A small robot floor sweeper (200,000 a year) needs its chassis, which lets the fan's air in from dusty hard floors and survives parcel drops with 5 N aboard. From the floor (z 0) and the body's centre, in mm, it joins a 230 shell at z 16.5 by screws on radius 108 at 71°, 128.5°, 248° and 292°, into bosses that end at z 44, and takes a gearbox at z 26, screwed through lugs at z 33.4 at (18.5, 73) and (−11.5, 85.8), above a wheel carrier of radius 23.4 that swivels about (0, 79), its roof at z 21.7 under a 7 neck. Tapered 6 brush spindles turn at (±74, 34) under belts at z 51.7; 28 × 10 idlers on 2.5 × 31 axles sit at (±72, −58.3, 14); a fan casing bolts at (±38, −68, 20), an 18.4 × 69 cell lies along x at (−9, 34.5, 18.5), and a board screws at (19.8, 50.9) and (53, 82.7), z 34.4. A clamp over the cell screws down at (−9, 19.5) and (−9, 49.5), z 21. On the chassis floor at z 7.8 stand the wall of the shell's dust well, 102 wide inside, and a fan cover of radius 48 about (0, −61).

The carrier, brush and idler axes all lie in this part, so I make it as one ABS injection moulding and let one tool set their positions. The outer wall is 1.8 mm.

The carrier turns in a well 53 mm across outside. A collar bored 7.2 mm centres its neck, and a ring of 23 mm radius bears on its roof near the edge, where it best resists tipping.

Each brush spindle runs in a tower with a bore 34.5 mm long. The bore tapers with the spindle, so the mould releases and the play stays at 0.3 mm.

The idler axles push up past sprung fingers 1.7 mm apart and seat in tapered notches, without screws. Air enters through a slot of about 66 × 11 mm with a rounded lip. Its chimney narrows at 3° up to z 50 and keeps dust from falling back.

Saddles carry the cell, and bosses with spigots locate the gearbox, fan casing and board before their screws go in.

The part in FreeCAD (millimetres):

```python
"""Base."""

import math
import FreeCAD as App
import Part
from FreeCAD import Vector

WALL = 1.8
THIN = 1.6  # wall of the inner mouldings
RIB = 1.2
DRAFT = 1.0
RIB_DRAFT = 0.6
PLAY = 0.2
LEAD = 0.3  # lead-in chamfers
PILOT_D, PILOT_DEPTH, CLEAR_D, BOSS_D = 2.1, 21, 3.0, 5.6
SPIGOT_D, SPIGOT_H, SPIGOT_PLAY = 4.2, 0.8, 0.1
BODY_R = 115
BASE_Z = 6
SEAM_Z = 16.5
DECK_Z = 67
FLOOR_Z = BASE_Z + WALL
LEDGE_Z = DECK_Z - WALL
BASE_CHAMFER = (3.2, 2.5)  # across, high
NOTCH_AT, NOTCH_W, NOTCH_SLANT, NOTCH_R = (105.5, 10), 10.2, 15, 105.7
RIM_SCREW_R, RIM_SCREW_ANGLES, RIM_SCREW_Z, CUP_D = 108, (71, 128.5, 248, 292), 11, 6.6
RIM_BOSS_Z = 44
GUIDE_ANGLES, GUIDE_H, KEY_X = (35, 55, 90, 110, 145, 195, 228, 312, 345), 7, 1.5  # ribs that centre the shell and key it at its notches
LID_ARC_AT = (24.5, -37.5)
LID_ARC_R = 60
LID_REAR_R = math.hypot(*LID_ARC_AT) + LID_ARC_R
WELL_INSET, SHELF_Z, SUMP_W = 9, 36, 103  # dust well under the lid
DAM_T, DAM_H, DAM_GAP, DAM_LEAN, DAM_END_X = 1.3, 2.5, 0.3, 10, 44.5  # inside the foot of its wall
SLOT_AT, SLOT_L, SLOT_W, SLOT_LIP_Z = (0, 2), 69, 14.5, 4
CHIMNEY_Z, CHIMNEY_TAPER = 50, 3  # the well holds 175 ml below the chimney's rim
DRIVE_AT, DRIVE_WELL_D, DRIVE_RIM_Z, DRIVE_ROOF_Z = (0, 79), 53, 3.5, 26
BRUSH_AT, BRUSH_WELL_D, BRUSH_THROAT_D, BRUSH_THROAT_Z, BRUSH_ROOF_Z = (74, 34), 58, 47, 11, 15
IDLER_AT = (72, -58.3)
IDLER_D = 28
POCKET = (16.4, 36.6)
IDLER_AXLE_D = 2.5
AXLE_SLOT = (32, 4.3)
AXLE_MOUTH = (21, 5.8)
CLIP_X, CLIP_W, CLIP_GAP = 12.6, 2.6, 1.7  # fingers that keep the idler axles
PIP_D, PIP_H, GATE_AT, GATE_D = 7.5, 1, (0, -49.3), 4
DIMPLE_X, DIMPLE_R, DIMPLE_H = 21.5, 7, 0.3  # either side of the pip
CARRIER_TOP_Z = 21.7
NECK_D = 7
THRUST_R = 23
GREASE = 0.05
MOTOR_FLATS = 15
CASE_HALF = MOTOR_FLATS / 2 + 0.1 + THIN
SPLIT_Z = DRIVE_ROOF_Z + CASE_HALF
MOUNT_SCREWS = [(18.5, -6), (-11.5, 6.8)]
BRUSH_PULLEY_H = 4
BELT_Z = 51.7
SPINDLE_D = 6
TOWER_D = 9.6
TOWER_Z = BELT_Z - BRUSH_PULLEY_H / 2 - PLAY
FAN_AT = (0, -61)
FAN_LEG_AT = (38, -7)
FAN_LEG_Z = 20
FAN_MOTOR_D = 24.4
FAN_MOTOR_L = 20
FAN_PLATE_Z = 32.5
CELL_AT, CELL_D, CELL_L = (-9, 34.5, 18.5), 18.4, 69  # 18650 with its protection
SADDLE_D = 19.4
SADDLE_X = 28
CLAMP_SPAN = 30
CLAMP_Z = 21
BOARD_TURN = 45
BOARD_Z = 34.4
BOARD_SCREWS, BOARD_HOLE_D = [(50, 22), (96, 21)], 4  # the holes sit on spigots
WIRE_D = 1.2
DRIVE_FORK, FAN_FORKS = (-42, 47, 31, 270), [(49, -90.5, 15, 30), (57.5, -80, 21, 80), (57.5, -44, 25, 90), (58, -4, 25, 90)]
SIDES = (-1, 1)
X, Y, Z = Vector(1, 0, 0), Vector(0, 1, 0), Vector(0, 0, 1)


def slope(angle):
    return math.tan(math.radians(angle))


def polar(r, angle):
    return r * math.cos(math.radians(angle)), r * math.sin(math.radians(angle))


def both(point):
    """A place on the right and its twin on the left."""
    return [(side * point[0], *point[1:]) for side in SIDES]


def spun(point, angle):
    return polar(math.hypot(*point), math.degrees(math.atan2(point[1], point[0])) + angle)


def shifted(point, by):
    return point[0] + by[0], point[1] + by[1]


def spot(x, y, angle=0):
    """A place on the plan, turned about z."""
    return App.Placement(Vector(x, y, 0), App.Rotation(Z, angle))


def spread(shape, points):
    """A copy of the shape at each of the points."""
    return [shape.translated(Vector(*point)) for point in points]


def wall_r(z):
    """Outside radius of the body, which is widest at the seam."""
    return BODY_R - abs(z - SEAM_Z) * slope(DRAFT)


RIM_SCREWS = [polar(RIM_SCREW_R, angle) for angle in RIM_SCREW_ANGLES]
CLAMP_SCREWS = [(CELL_AT[0], CELL_AT[1] + side * CLAMP_SPAN / 2) for side in SIDES]
NOTCHES = [spot(*at, angle) for at, angle in zip(both(NOTCH_AT), (180 + NOTCH_SLANT, -NOTCH_SLANT))]


def polygon(points):
    return Part.Face(Part.makePolygon(points + points[:1]))


def turned(profile):
    """A profile of (radius, z) revolved about z."""
    return polygon([Vector(r, 0, z) for r, z in profile]).revolve(Vector(0, 0, 0), Z, 360)


def drafted(outline, z0, z1, angle=DRAFT):
    """The outline at z0, drawn out to z1 and narrowing by the draft angle on the way; outline(inset, z) gives its wire."""
    return Part.makeLoft([outline(0, z0), outline(abs(z1 - z0) * slope(angle), z1)], True, True)


def block(width, depth, z0, z1, at=(0, 0), angle=RIB_DRAFT):
    def outline(inset, z):
        x, y = width / 2 - inset, depth / 2 - inset
        corners = [(-1, -1), (1, -1), (1, 1), (-1, 1), (-1, -1)]
        return Part.makePolygon([Vector(at[0] + i * x, at[1] + j * y, z) for i, j in corners])

    return drafted(outline, z0, z1, angle)


def prism(points, way, width):
    """A flat profile, extruded evenly to both sides."""
    return polygon(points).translated(way * (-width / 2)).extrude(way * width)


def post(d, root, tip, angle=RIB_DRAFT):
    """A round post or pin, d across at its tip."""
    return turned([(0, root), (d / 2 + abs(tip - root) * slope(angle), root), (d / 2, tip), (0, tip)])


def bore(d, z0, z1, leads=(LEAD, LEAD)):
    """A straight hole from z0 to z1 with a lead-in at each end that has one."""
    way, r = math.copysign(1, z1 - z0), d / 2
    start = [(r + leads[0], z0), (r, z0 + way * leads[0])] if leads[0] else [(r, z0)]
    end = [(r, z1 - way * leads[1]), (r + leads[1], z1)] if leads[1] else [(r, z1)]
    return turned([(0, z0), *start, *end, (0, z1)])


def pilot(mouth, floor):
    """The drafted hole that a tapping screw cuts its thread in."""
    way, r = math.copysign(1, floor - mouth), PILOT_D / 2 + 0.04
    return turned([(0, mouth), (r + 0.2, mouth), (r, mouth + way * LEAD), (r - abs(floor - mouth) * slope(RIB_DRAFT), floor), (0, floor)])


def boss(root, tip, spigot_d=SPIGOT_D):
    """A boss for a tapping screw; a spigot on its tip centres the piece that it carries."""
    way = math.copysign(1, tip - root)
    top = tip + way * SPIGOT_H
    body = post(BOSS_D, root, tip).fuse(post(spigot_d - 0.2, tip, top, 7))
    return body.cut(pilot(top, top - way * min(PILOT_DEPTH, abs(top - root) - 0.2)))


def notches(grow):
    """The notches at both sides of the body, which widen downwards."""
    top, low, r = SEAM_Z + grow, BASE_Z - 1, NOTCH_R - grow
    core = turned([(0, top), (r, top), (r - (top - low) * slope(DRAFT), low), (0, low)])
    room = block(30, NOTCH_W + 2 * grow, top, low, angle=-DRAFT)
    return [room.transformed(place.toMatrix()).cut(core) for place in NOTCHES]


def lid_outline(inset, z):
    """A straight front edge, two large corner arcs and a rear arc about the body's centre."""
    x, y = LID_ARC_AT
    r, rear = LID_ARC_R - inset, LID_REAR_R - inset
    meet = math.degrees(math.atan2(y, x))
    return Part.Wire([
        Part.makeCircle(r, Vector(x, y, z), Z, meet, 90),
        Part.makeLine(Vector(x, y + r, z), Vector(-x, y + r, z)),
        Part.makeCircle(r, Vector(-x, y, z), Z, 90, 180 - meet),
        Part.makeCircle(rear, Vector(0, 0, z), Z, 180 - meet, 360 + meet),
    ])


def slotted(profile):
    """A profile of (distance from the slot's middle line, z) carried round the slot."""
    half = (SLOT_L - SLOT_W) / 2
    section = polygon([Vector(half, -r, z) for r, z in profile])
    end = section.revolve(Vector(half, 0, 0), Z, 180)
    side = section.extrude(Vector(-2 * half, 0, 0))
    others = [piece.rotated(Vector(0, 0, 0), Z, 180) for piece in (end, side)]
    return end.multiFuse([side] + others).removeSplitter().translated(Vector(*SLOT_AT))


def sump(grow, z0, z1, angle):
    """The deep part of the dust well, between the idler hoods; grow counts from its outline at the height of its shelves."""
    inset = WELL_INSET + (LEDGE_Z - SHELF_Z) * slope(DRAFT) + 0.5 - grow
    room = drafted(lambda more, z: lid_outline(inset + more, z), z0, z1, angle)
    return room.common(block(SUMP_W + 2 * grow, 2 * BODY_R, z0, z1, angle=angle))


SUMP_FOOT = -(SHELF_Z - FLOOR_Z) * slope(DRAFT)  # by this the sump's outline has shrunk at the floor


def idler_pocket(t):
    """The room of an idler, grown by t."""
    def outline(inset, z):
        x, y, r = POCKET[0] / 2 - 1, POCKET[1] / 2 - 1, 1 + t - inset
        corners = [(x, y), (-x, y), (-x, -y), (x, -y)]
        arcs = [Part.makeCircle(r, Vector(*at, z), Z, 90 * i, 90 * i + 90) for i, at in enumerate(corners)]
        lines = [
            Part.makeLine(Vector(x, y + r, z), Vector(-x, y + r, z)),
            Part.makeLine(Vector(-x - r, y, z), Vector(-x - r, -y, z)),
            Part.makeLine(Vector(-x, -y - r, z), Vector(x, -y - r, z)),
            Part.makeLine(Vector(x + r, -y, z), Vector(x + r, y, z)),
        ]
        return Part.Wire([edge for pair in zip(arcs, lines) for edge in pair])

    room = drafted(outline, BASE_Z + t / 2 if t else BASE_Z - 1, IDLER_D + 2 + t)
    depth = POCKET[1] + 2 * t + 1
    dome = Part.makeBox(2 * POCKET[0], depth, IDLER_D + 1.9 + t, Vector(-POCKET[0], -depth / 2, 0))
    shoulders = [e for e in dome.Edges if e.BoundBox.ZMin > IDLER_D and e.BoundBox.XLength > POCKET[0]]
    return room.common(dome.makeFillet(POCKET[1] / 2 - 2 + t, shoulders))


def axle_seat():
    """The tapered notch in a hood's walls, whose roof bears on the idler's axle."""
    mouth, seat, top = AXLE_SLOT[1] / 2, IDLER_AXLE_D / 2 + 0.1, (IDLER_D + IDLER_AXLE_D) / 2
    half = [(mouth, BASE_Z - 1), (mouth, FLOOR_Z), (seat + 0.05, top - 2.5), (seat, top)]
    profile = half + [(-y, z) for y, z in half[::-1]]
    notch = prism([Vector(0, y, z) for y, z in profile], X, AXLE_SLOT[0])
    return notch.fuse(block(*AXLE_MOUTH, BASE_Z - 1, BASE_Z + 1))


CLIP_TOP = IDLER_D / 2 - math.sqrt(IDLER_AXLE_D**2 - CLIP_GAP**2) / 2 - 0.04


def clip_profile(side):
    root, tip = AXLE_SLOT[1] / 2, CLIP_GAP / 2
    return [Vector(0, side * y, z) for y, z in ((root, FLOOR_Z), (tip, CLIP_TOP - 0.5), (tip, CLIP_TOP), (tip + 1.05, CLIP_TOP), (root + RIB, FLOOR_Z))]


def brush_well(t):
    """The room of a brush hub with its conical mouth, grown by t."""
    foot = BASE_Z + t / 2
    flare = (BRUSH_WELL_D - BRUSH_THROAT_D) / 2 / (BRUSH_THROAT_Z - BASE_Z)
    return turned([(0, foot), (BRUSH_WELL_D / 2 + t * (1.5 - flare / 2), foot), (BRUSH_THROAT_D / 2 + t, BRUSH_THROAT_Z + t / 2),
                   (BRUSH_THROAT_D / 2 + t - 0.2, BRUSH_ROOF_Z + t), (0, BRUSH_ROOF_Z + t)])


def base_form(t):
    """The base's pan, t inside its outer face."""
    across, high = BASE_CHAMFER
    top, edge = SEAM_Z + t, wall_r(BASE_Z + high)
    form = turned([(0, BASE_Z + t), (edge - across - t / 3, BASE_Z + t), (edge - t, BASE_Z + high + t / 2), (BODY_R - t + t * slope(DRAFT), top), (0, top)])
    # the seam of the round faces lies in a notch
    form = form.rotated(Vector(0, 0, 0), Z, math.degrees(math.atan2(NOTCH_AT[1], NOTCH_AT[0])))
    return form.cut(notches(t))


def guide_rib(heel):
    """A rib with a ramp that leads a wall of the shell onto the seam. The wall begins at x = 0; heel: the chamfer at its foot."""
    foot, top = FLOOR_Z - 0.5, SEAM_Z + GUIDE_H
    profile = [(-5, foot), (0.5 - heel, foot), (0.5, foot + heel), (0.5, SEAM_Z), (-PLAY, SEAM_Z), (-0.3, top - 2), (-1.2, top), (-3, top)]
    rib = prism([Vector(x, 0, z) for x, z in profile], Y, 3)
    return rib.common(block(20, RIB + 0.2, FLOOR_Z - 1, top + 0.5))


def make_base():
    well_r, ceiling = DRIVE_WELL_D / 2, DRIVE_ROOF_Z - WALL
    base = base_form(0).cut(base_form(WALL))

    # ribs that centre the shell, and a pair at each notch that clocks it before button and lamp enter their holes
    guide, key = guide_rib(2), guide_rib(0.2)
    ribs = [guide.transformed(spot(*polar(BODY_R - WALL, angle), angle).toMatrix()) for angle in GUIDE_ANGLES]
    for place in NOTCHES:
        for side in SIDES:
            ribs.append(key.transformed((place * spot(KEY_X, side * (NOTCH_W / 2 + WALL), -side * 90)).toMatrix()))
    base = base.fuse(ribs)

    # sunk rim screws; their pillars take the spigots of the shell's bosses
    pillar = post(CUP_D + 2.6, FLOOR_Z - 0.2, RIM_SCREW_Z + WALL).fuse(post(BOSS_D + 0.8, RIM_SCREW_Z + WALL, RIM_BOSS_Z))
    base = base.fuse(spread(pillar, RIM_SCREWS))
    r = SPIGOT_D / 2 + SPIGOT_PLAY
    cup = post(CUP_D - 0.2, BASE_Z - 1, RIM_SCREW_Z, DRAFT)
    passage = turned([(0, RIM_SCREW_Z), (CLEAR_D / 2, RIM_SCREW_Z), (CLEAR_D / 2, RIM_SCREW_Z + WALL), (r - 0.02, RIM_BOSS_Z - 0.2), (r + 0.15, RIM_BOSS_Z),
                      (0, RIM_BOSS_Z)])
    base = base.cut(spread(cup, RIM_SCREWS)).cut(spread(passage, RIM_SCREWS))

    # drive well with its raised rim; a collar centres the carrier, and a wide thrust ring keeps it upright
    drive = Vector(*DRIVE_AT)
    well = turned([(0, DRIVE_RIM_Z), (well_r - 0.6, DRIVE_RIM_Z), (well_r - 0.1, DRIVE_RIM_Z + 0.5), (well_r, BASE_Z), (well_r + 0.1, FLOOR_Z),
                   (well_r - 0.2, DRIVE_ROOF_Z - 1), (well_r - 1.2, DRIVE_ROOF_Z), (0, DRIVE_ROOF_Z)])
    base = base.fuse(well.translated(drive))
    mouth, collar, thrust = CARRIER_TOP_Z + LEAD, NECK_D / 2 + WALL, CARRIER_TOP_Z + GREASE
    room = turned([(0, DRIVE_RIM_Z), (well_r - 1.4, DRIVE_RIM_Z), (well_r - 1.8, DRIVE_RIM_Z + 0.5), (well_r - 2.2, ceiling), (collar + 0.2, ceiling),
                   (collar, mouth), (0, mouth)])
    base = base.cut(room.translated(drive))
    ring = turned([(THRUST_R - RIB - 0.1, ceiling), (THRUST_R - RIB, thrust), (THRUST_R, thrust), (THRUST_R + 0.1, ceiling)])
    base = base.fuse(ring.translated(drive))
    base = base.cut(bore(NECK_D + PLAY, mouth, DRIVE_ROOF_Z, (LEAD, 0)).translated(drive))
    base = base.fuse(spread(boss(DRIVE_ROOF_Z, SPLIT_Z - WALL), [shifted(DRIVE_AT, at) for at in MOUNT_SCREWS]))

    # brush wells and their bearing towers
    brushes = both(BRUSH_AT)
    base = base.fuse(spread(brush_well(WALL), brushes) + spread(post(TOWER_D, BRUSH_ROOF_Z + WALL, TOWER_Z), brushes))
    base = base.cut(spread(brush_well(0), brushes))
    base = base.cut(spread(post(SPINDLE_D + 0.3, TOWER_Z, BRUSH_ROOF_Z), brushes))

    # idler hoods, axle seats, clips and end stops
    idlers = both(IDLER_AT)
    base = base.fuse(spread(idler_pocket(WALL), idlers))
    base = base.cut(spread(idler_pocket(0), idlers))
    base = base.cut(spread(axle_seat(), idlers))
    clip_room = block(CLIP_W, 10, FLOOR_Z, CLIP_TOP + 1)
    clips = [prism(clip_profile(side), X, 2 * CLIP_W).common(clip_room) for side in SIDES]
    stop = block(RIB + 0.2, AXLE_SLOT[1] + 2, FLOOR_Z, IDLER_D / 2 + 2)
    keepers = []
    for idler in idlers:
        for clip in clips:
            keepers += spread(clip, [shifted(idler, at) for at in both((CLIP_X, 0))])
        keepers += spread(stop, [shifted(idler, at) for at in both((AXLE_SLOT[0] / 2 + RIB / 2 + 0.1, 0))])
    base = base.fuse(keepers)

    # suction slot: a rounded lip below, a tapering chimney above
    r, taper = SLOT_W / 2, slope(CHIMNEY_TAPER)
    slot = slotted([(r - THIN, SLOT_LIP_Z), (r - (BASE_Z - SLOT_LIP_Z) * slope(5), SLOT_LIP_Z), (r, BASE_Z), (r, FLOOR_Z),
                    (r - (CHIMNEY_Z - FLOOR_Z) * taper, CHIMNEY_Z), (r - THIN - (CHIMNEY_Z - SLOT_LIP_Z) * taper, CHIMNEY_Z)])
    slot = slot.makeFillet(0.6, [e for e in slot.Edges if e.BoundBox.ZMax < SLOT_LIP_Z + 0.1])
    # the opening in the floor ends within the chimney's wall
    opening = slotted([(0, BASE_Z - 1), (r - THIN / 2, BASE_Z - 1), (r - THIN / 2, FLOOR_Z + 1), (0, FLOOR_Z + 1)])
    base = base.cut(opening).fuse(slot)

    # dam inside the foot of the dust well, from the fan cover round to the fan cover; its slope leads the wall down
    dam = sump(SUMP_FOOT - DAM_GAP, FLOOR_Z, FLOOR_Z + DAM_H, DAM_LEAN)
    dam = dam.cut(sump(SUMP_FOOT - DAM_GAP - DAM_T, FLOOR_Z, FLOOR_Z + DAM_H, -RIB_DRAFT))
    dam = dam.cut(Part.makeBox(2 * DAM_END_X, BODY_R, BODY_R, Vector(FAN_AT[0] - DAM_END_X, FAN_AT[1] - BODY_R, 0)))
    base = base.fuse(dam)

    # fan: pip and dimples, a ring round the motor's end with a gap for the leads, and two bosses
    fan = Vector(*FAN_AT)
    pip = turned([(0, BASE_Z - PIP_H), (PIP_D / 2 - 0.4, BASE_Z - PIP_H), (PIP_D / 2, BASE_Z), (0, BASE_Z)])
    base = base.fuse(pip.translated(fan))
    base = base.cut(post(PIP_D - 3, FLOOR_Z, FLOOR_Z - PIP_H, 10).translated(fan))
    dimples = [Part.makeSphere(DIMPLE_R, fan + Vector(*at), Y) for at in both((DIMPLE_X, 0, BASE_Z + DIMPLE_H - DIMPLE_R))]
    base = base.cut(dimples)
    seat_r, seat_top = FAN_MOTOR_D / 2 + 0.4, FAN_PLATE_Z - FAN_MOTOR_L + 5
    seat = turned([(seat_r, FLOOR_Z), (seat_r + THIN, FLOOR_Z), (seat_r + THIN - 0.1, seat_top), (seat_r + 0.5, seat_top),
                   (seat_r + 0.1, seat_top - 0.6)])
    seat = seat.rotated(Vector(0, 0, 0), Z, -90)  # its seam lies in the gap
    seat = seat.cut(block(16, 20, seat_top, FLOOR_Z, (0, -seat_r), DRAFT))
    legs = spread(boss(FLOOR_Z, FAN_LEG_Z), [shifted(FAN_AT, at) for at in both(FAN_LEG_AT)])
    gate = post(GATE_D - 0.6, BASE_Z, DRIVE_RIM_Z, 7).translated(Vector(*GATE_AT))  # stub of the sprue, cut level with the drive well's rim
    base = base.fuse([seat.translated(fan), gate] + legs)

    # cell cradle
    x, y, z = CELL_AT
    cell = Part.makeCylinder(SADDLE_D / 2, CELL_L, Vector(x - CELL_L / 2, y, z + (SADDLE_D - CELL_D) / 2), X)
    saddles = spread(block(THIN, SADDLE_D + 2.4, FLOOR_Z, z - 2), [shifted(CELL_AT, at) for at in both((SADDLE_X, 0))])
    fittings = [saddle.cut(cell) for saddle in saddles]
    fittings += spread(block(THIN, 10, FLOOR_Z, z - 3), [shifted(CELL_AT, at) for at in both((CELL_L / 2 + PLAY + THIN / 2, 0))])
    fittings += spread(boss(FLOOR_Z, CLAMP_Z), CLAMP_SCREWS)
    fittings += spread(boss(FLOOR_Z, BOARD_Z, BOARD_HOLE_D - SPIGOT_PLAY), [spun(at, BOARD_TURN) for at in BOARD_SCREWS])
    for x, y, z, heading in (DRIVE_FORK, *FAN_FORKS):
        fork = block(WALL, 2 * WIRE_D + 3.4, FLOOR_Z, z + 3)
        fork = fork.cut(block(2 * WALL, 2 * WIRE_D - 0.05, z + 3, z - WIRE_D / 2))
        fittings.append(fork.transformed(spot(x, y, heading).toMatrix()))
    return base.fuse(fittings).removeSplitter()


result = make_base()
Part.show(result)
```
